Infrared sensors all round a robot floor mop need to see out through its side, which this band closes between chassis and top shell: nine look out level, and three look down at 45° through the corners. Heights are in mm above the floor. The band stands on the chassis at 35.4, on a rounded triangle that reaches 171 from the middle at the corners and 124 at the flanks, outside a lip set in 2.2 and 3 high; the top shell's edge meets it at 76 along the flanks, 65.3 at the corners and 60.5 under a finger notch at the rear. On the left flank, 65 from its middle toward the nose, a rubber flap 1.6 thick covers the charging socket, with a round lid of 13.6 and an 11.4 plug at height 43.4, and a 9 wide stem up to a 2.9 tether at height 60; splashes are usual, and 20,000 bands are needed a year.

Separate windows would each need a seal, so I make the whole band pass infrared. It is polycarbonate, dyed and not filled, because a filler would block the light. It is moulded in one closed ring, with four gates spread round its foot.

The wall is 2 mm, which leaves 0.2 mm to the chassis' lip. The sides lean in by 1.75° as they rise, and that serves as draft. The upper edge follows the top shell's line exactly, so the band is trapped between the two shells and needs no screws of its own.

The flap lies in a keyhole recess 0.8 mm deep, with 0.15 mm of play round it. That leaves 1.2 mm of wall, with an 11 mm hole that grips the plug and a 3 mm hole for the tether. One slide in the mould forms the recess and both holes.

The plug needs a notch in the chassis' lip. It ends 1 mm behind the band's wall, and its lowest point is at 43.4 - 5.7 = 37.7, while the lip close behind the wall rises to 35.4 + 3 = 38.4. The plug would strike an unbroken lip by 0.7 mm, and the flap might not lie flat and keep splashes out. So I ask the chassis' designer for a notch under the plug, 8 mm wide, 1.2 mm down from the lip's top and right through its thickness. Its floor at 37.2 leaves 0.5 mm under the plug, of which the wall's lean takes 0.1, and the 1.8 mm of lip below it still locates the band.

The part in CadQuery (millimetres):

```python
"""Band."""

import math
from math import cos, radians, sin, tan
import cadquery as cq

TIP, TIP_R, FLANK, FLANK_R, CREASE_R = 171, 72, 124, 750, 14
BAND_Z = 35.4
DIP_Z = 65.3
SKIRT_Z = 76
SIDE_LEAN = 1.75
DIP_FROM, DIP_TO, DIP_BULGE = 92, 111, 2.6  # the drop of the top shell's edge at a corner, along the flank
NOTCH_Z = 60.5
NOTCH_W = 95
NOTCH_LIP_W = 64
BAND_WALL = 2
THIRDS = (0, 120, 240)
FLAP_ALONG = 65
JACK_Z = 43.4
FLAP_D = 13.6
FLAP_STEM_W = 9
TETHER_Z = 60
PLUG_HOLE = 11


def turned(p, angle):
    """A point turned about the z axis."""
    c, s = cos(radians(angle)), sin(radians(angle))
    return cq.Vector(p.x * c - p.y * s, p.x * s + p.y * c, p.z)


def plan(tip, tip_r, flank, flank_r, crease_r, z):
    """The rounded triangle: three corner arcs, three flank arcs and six soft creases."""
    out = cq.Vector(cos(radians(30)), -sin(radians(30)), 0)
    a, b, ra, rb = cq.Vector(0, tip_r - tip, 0), out * (flank - flank_r), tip_r - crease_r, flank_r - crease_r
    way, span = (a - b).normalized(), (a - b).Length
    along = (rb * rb - ra * ra + span * span) / (2 * span)
    c = b + way * along + cq.Vector(way.y, -way.x, 0) * math.sqrt(rb * rb - along * along)
    u, v = (c - a).normalized(), (c - b).normalized()
    right = [c + w * crease_r for w in (u, (u + v).normalized(), v)]
    left = [cq.Vector(-p.x, p.y, 0) for p in right]
    arcs = [
        (left[0], cq.Vector(0, -tip, 0), right[0]),
        right,
        (right[2], out * flank, turned(left[2], 120)),
        [turned(p, 120) for p in left[::-1]],
    ]
    level = cq.Vector(0, 0, z)
    return cq.Wire.assembleEdges(
        [cq.Edge.makeThreePointArc(*[turned(p, turn) + level for p in arc]) for turn in THIRDS for arc in arcs]
    )


def within(ring, inset):
    return [size - inset for size in ring]


def lean(z):
    """How far the side wall lies inside the widest line at this height."""
    return (z - BAND_Z) * tan(radians(SIDE_LEAN))


def side(inset, z):
    return plan(*within((TIP, TIP_R, FLANK, FLANK_R, CREASE_R), inset), z)


def side_body(*rows):
    """A body through rows (z, inset) of the side outline."""
    return cq.Solid.makeLoft([side(inset, z) for z, inset in rows], True)


def under_skirt(reach=200):
    """All that lies under the top shell's edge, along the flanks and at the corners: the band's share of the side."""
    low, top = BAND_Z - 20, SKIRT_Z
    body = (
        cq.Workplane("XY", origin=(-reach, -reach, low - 1))
        .box(2 * reach, 2 * reach, DIP_Z - low + 1, centered=False)
        .cut(
            cq.Workplane("XY", origin=(-NOTCH_W, 90, low - 2))
            .box(2 * NOTCH_W, reach + 1 - 90, top - low + 2, centered=False)
        )
    )
    for turn in THIRDS:
        outline = (
            cq.Workplane("XZ", origin=(0, reach, 0))
            .moveTo(DIP_FROM, top)
            .sagittaArc((DIP_TO, DIP_Z), DIP_BULGE)
            .lineTo(DIP_TO, low)
            .lineTo(-DIP_TO, low)
            .lineTo(-DIP_TO, DIP_Z)
            .sagittaArc((-DIP_FROM, top), DIP_BULGE)
        )
        if turn:
            share = outline.close().extrude(reach - 80)
        else:
            share = (
                outline.lineTo(-NOTCH_W / 2, top)
                .lineTo(-NOTCH_LIP_W / 2 - 3, NOTCH_Z)
                .lineTo(NOTCH_LIP_W / 2 + 3, NOTCH_Z)
                .lineTo(NOTCH_W / 2, top)
                .close()
                .extrude(reach - 80)
                .edges("|Y")
                .filter(lambda e: abs(e.Center().x) < NOTCH_W / 2 + 1)
                .fillet(5)
            )
        body = body.union(share.rotate((0, 0, 0), (0, 0, 1), turn))
    return body


def on_flank(along, turn=0):
    """A frame on the widest line of a flank, +y outward."""
    return (
        cq.Location((0, 0, 0), (0, 0, 1), turn)
        * cq.Location((0, FLANK - FLANK_R, 0), (0, 0, 1), math.degrees(math.asin(along / FLANK_R)))
        * cq.Location((0, FLANK_R, 0))
    )


FLAP_FLANK = on_flank(FLAP_ALONG, 120)
FLAP = (
    FLAP_FLANK
    * cq.Location((0, -lean(JACK_Z), JACK_Z), (1, 0, 0), 90 + SIDE_LEAN)
    * cq.Location((0, 0, 0), (0, 1, 0), 180)
)  # z out of the band, y up


def flap_outline(grow, z):
    """The keyhole: a round lid and its stem."""
    r, half, end = FLAP_D / 2 + grow, FLAP_STEM_W / 2 + grow, TETHER_Z - JACK_Z
    neck = math.sqrt(r * r - half * half)
    return (
        cq.Workplane("XY", origin=(0, 0, z))
        .moveTo(-half, neck)
        .threePointArc((0, -r), (half, neck))
        .lineTo(half, end)
        .threePointArc((0, end + half), (-half, end))
        .close()
        .val()
    )


def flap_seat(out=2, depth=3):
    """The flap's recess in the band, with the holes for the charging plug and the tether."""
    level = cq.Vector(0, -tan(radians(SIDE_LEAN)), 1)  # the way of the mould's slide
    recess = cq.Solid.extrudeLinear(flap_outline(0.15, -0.8), [], level * (out + 0.8))
    holes = [
        cq.Solid.extrudeLinear(
            cq.Wire.makeCircle(d / 2, cq.Vector(0, y, -0.6), cq.Vector(0, 0, 1)), [], level * (0.6 - depth)
        )
        for d, y in ((PLUG_HOLE, 0), (3, TETHER_Z - JACK_Z))
    ]
    return cq.Workplane(obj=recess.fuse(*holes).moved(FLAP))


top = SKIRT_Z + 2
result = (
    cq.Workplane(obj=side_body((BAND_Z, 0), (top, lean(top))))
    .cut(side_body((BAND_Z - 1, lean(BAND_Z - 1) + BAND_WALL), (top + 1, lean(top + 1) + BAND_WALL)))
    .intersect(under_skirt())
    .cut(flap_seat())
)
```
